Inside a small camera tower, a board has to stand clear of the plastic lid below it, on four supports of this kind.

The room between lid and roof plate is 33 mm high. From the top down it holds a bought hexagon post 20 mm long, the 1.5 mm board, and your part. An M3 screw comes up through lid, part and board into the post. The four screws stand at ±19 mm from the tower's centre in both directions, and the tower's inner walls are at ±23 mm. A USB connector hangs 4 mm below the board, and its lead has to bend away beneath, through a 16 mm hole in the lid at the tower's centre. The stack only sees the screws' clamping force. It must stay at its height, because the stack also sets the gap for the roof's seal. Forty a year.

The height is what the stack leaves over: 33 - 20 - 1.5 = 11.5 mm. That keeps 7.5 mm between the connector and the lid's top, where the lead starts its bend before it goes on through the lid's hole.

I turn the part from 6061. A plastic tube would creep under the screw's clamping and let the roof plate sink towards the tower's wall; aluminium won't. Turning also gives all four the same length, so the board sits level.

The outside is 6 mm. That leaves 1 mm to the tower's wall and spreads the clamping force over 14 mm² of the soft lid, inside the chamfer. The bore is 3.4 mm, an easy fit over the M3 screw, so four spacers drop onto four screws without forcing. The outer edges are chamfered 0.3 mm. The bore's edges are drawn sharp and bear on the lid too, so deburr both ends of the bore; then no burr bites into the lid.

CAD program (CadQuery, mm):

```python
"""Camera spacer."""

import cadquery as cq

TOWER_H = 33
CLEAR3 = 3.4
HEX_POST_L = 20
CAMERA_SPACER_D = 6
CAMERA_T = 1.5
CAMERA_LIFT = TOWER_H - HEX_POST_L - CAMERA_T

outside = CAMERA_SPACER_D
bore = CLEAR3
length = CAMERA_LIFT
edge = 0.3

result = (
    cq.Workplane("XY")
    .circle(outside / 2)
    .extrude(length)
    .edges("%CIRCLE")
    .chamfer(edge)
    .faces(">Z")
    .workplane()
    .hole(bore)
)
```
